This is the lower of two plates, 44 mm apart, that carry a hexacopter's six arms (60° apart from +x, each lifting 110 N at 800 mm) and 10.5 kg of slung batteries and payload; 120 are needed a year. From its centre it meets four M3 clamp screws per arm at 206 ± 18 by ±19.5 mm and a canopy screw at (214, −20.5); between arms, M3 standoffs at 124 mm and 2 x 16 mm wall tabs at 177 by ±40; M4 leg screws at ±(135.9 ± 7), ±(62 ± 24); M3 box posts at x ±115.4, y −80, 20 and 111.4; 1.6 x 16 mm box tabs at (±119.2, ±66) and (±66, 115.2); M3 board spacers at (±68, ±58); and 26 mm grommets at (±22, −25) and (0, 92). A film will cover its top, and the canopy leaves 234 mm at the arms and 187 mm between them.

The arms set the load. Each brings 110 N × 594 mm = 65 N m to its clamp, which the two plates share as push and pull. With 2 mm plates the lever is 46 mm, so this plate is pulled with 1.4 kN per arm, about 355 N at each of four screws.

I choose 2 mm 7075 sheet for its strength and cut it by laser, because every feature is a through-cut. The outline is a six-pointed star: 229 mm to each tip, to back the clamps, and 181 mm to the flats between. It clears the canopy by more than 4 mm.

Twelve windows with 6 mm corner radii take out metal between the fixings, and the film closes them against spray. Screw holes are 3.4 and 4.5 mm. Tab slots have 0.4 mm of play in both directions, so that all the walls drop in together. Paint protects the sheet outdoors.

The part in CadQuery (millimetres):

```python
"""Bottom plate."""

from math import cos, radians, sin
import cadquery as cq

ARM_Z = 522
ARMS = range(6)
ARM_STEP = 60
CLEAR = {2.5: 2.9, 3: 3.4, 4: 4.5, 5: 5.5}
CANOPY_POST = (214, -20.5)
PLATE_T, DECK_GAP = 2, 44
PLATE_TIP, PLATE_APOTHEM = (229, 24.5), 181
WALL_APOTHEM = 177
TAB_W = 16
TAB_AT = 40
TAB_PLAY = 0.4
STANDOFF_R = 124
CLAMP_R = 206
CLAMP_HOLES = (18, 19.5)
FLAT_WINDOWS, WINDOW_CORNER = [(0, side * 149, 84, 34) for side in (1, -1)], 6  # middle and size, in both plates
FLOOR_WINDOWS = [(0, 59, 122, 28), (0, 14, 66, 36), (0, -62, 122, 34), (0, -105, 84, 22),
                 *((side * x, y, length, width) for side in (1, -1) for x, y, length, width in ((70.5, 0, 55, 62), (86.5, 62, 23, 34), (86.5, -62, 23, 34)))]
FEED_HOLES = [(-22, -25), (22, -25)]
PAYLOAD_WAY = (0, 92)
GROMMET_D = 26
SKID_X = 311
STRUT_Y = 62
LEG_LEAN = 20
FOOT_D = 34
LEG_HOLES = (7, 24)
UNDER_Z = ARM_Z - DECK_GAP / 2 - PLATE_T
LEG_L = (UNDER_Z - FOOT_D / 2) / cos(radians(LEG_LEAN))
LEG_X = SKID_X - LEG_L * sin(radians(LEG_LEAN))
BOX_W = 240
BOX_L = 232
BOX_TAB_AT = 66
BOX_WALL, BOX_POST = 1.6, 6
BOX_POST_X, BOX_POST_Y = BOX_W / 2 - BOX_WALL - BOX_POST / 2, (-80, 20, BOX_L / 2 - BOX_WALL - BOX_POST / 2)
PDB_HOLES = (68, 58)


def polar(r, angle):
    return (r * cos(radians(angle)), r * sin(radians(angle)))


def turned(point, angle):
    return (point[0] * cos(radians(angle)) - point[1] * sin(radians(angle)), point[0] * sin(radians(angle)) + point[1] * cos(radians(angle)))


def corners(x, y):
    return [(x, y), (-x, y), (-x, -y), (x, -y)]


def star(half):
    """A six-pointed outline from the corners of half a point, listed from the tip inward."""
    one = [(x, -y) for x, y in reversed(half)] + list(half)
    return [turned(p, ARM_STEP * k) for k in ARMS for p in one]


FLATS = [ARM_STEP * k + 30 for k in ARMS]
CLAMP_SCREWS = [turned((CLAMP_R + x, y), ARM_STEP * k) for k in ARMS for x, y in corners(*CLAMP_HOLES)]
STANDOFFS = [polar(STANDOFF_R, a) for a in FLATS]
CANOPY_POSTS = [turned(CANOPY_POST, ARM_STEP * k) for k in ARMS]
LEG_PILLARS = [(x, y + side * LEG_HOLES[1]) for x, y in corners(LEG_X, STRUT_Y) for side in (1, -1)]
LEG_SCREWS = [(x + side * LEG_HOLES[0], y) for x, y in LEG_PILLARS for side in (1, -1)]
BOX_POSTS = [(side * BOX_POST_X, y) for side in (1, -1) for y in BOX_POST_Y]
BOX_SIDE_TABS = corners((BOX_W - BOX_WALL) / 2, BOX_TAB_AT)
BOX_END_TABS = [(side * BOX_TAB_AT, (BOX_L - BOX_WALL) / 2) for side in (1, -1)]


def cut_windows(plate, windows):
    for x, y, length, width in windows:
        window = (
            cq.Workplane("XY")
            .box(length, width, PLATE_T, centered=(True, True, False))
            .edges("|Z")
            .fillet(WINDOW_CORNER)
        )
        plate = plate.cut(window.translate((x, y, 0)))
    return plate


def deck():
    """What both plates share: the star, the wall slots, two windows, and the holes of clamps, standoffs and canopy screws."""
    root = ((PLATE_APOTHEM - PLATE_TIP[1] * sin(radians(30))) / cos(radians(30)), PLATE_TIP[1])
    plate = (
        cq.Workplane("XY")
        .polyline(star([PLATE_TIP, root]))
        .close()
        .extrude(PLATE_T)
        .edges("|Z")
        .fillet(3)
    )
    slots = (
        cq.Workplane("XY")
        .pushPoints([(WALL_APOTHEM, TAB_AT), (WALL_APOTHEM, -TAB_AT)])
        .rect(PLATE_T + TAB_PLAY, TAB_W + TAB_PLAY)
        .extrude(PLATE_T)
    )
    for angle in FLATS:
        plate = plate.cut(slots.rotate((0, 0, 0), (0, 0, 1), angle))
    plate = (
        plate.faces(">Z")
        .workplane(origin=(0, 0, 0))
        .pushPoints(CLAMP_SCREWS + STANDOFFS + CANOPY_POSTS)
        .hole(CLEAR[3])
    )
    return cut_windows(plate, FLAT_WINDOWS)


box_tabs = (
    cq.Workplane("XY")
    .pushPoints(BOX_SIDE_TABS)
    .rect(BOX_WALL + TAB_PLAY, TAB_W + TAB_PLAY)
    .pushPoints(BOX_END_TABS)
    .rect(TAB_W + TAB_PLAY, BOX_WALL + TAB_PLAY)
    .extrude(PLATE_T)
)

plate = (
    deck()
    .cut(box_tabs)
    .faces(">Z")
    .workplane(origin=(0, 0, 0))
    .pushPoints(BOX_POSTS + corners(*PDB_HOLES))
    .hole(CLEAR[3])
    .pushPoints(LEG_SCREWS)
    .hole(CLEAR[4])
    .pushPoints(FEED_HOLES + [PAYLOAD_WAY])
    .hole(GROMMET_D)
)

result = cut_windows(plate, FLOOR_WINDOWS)
```
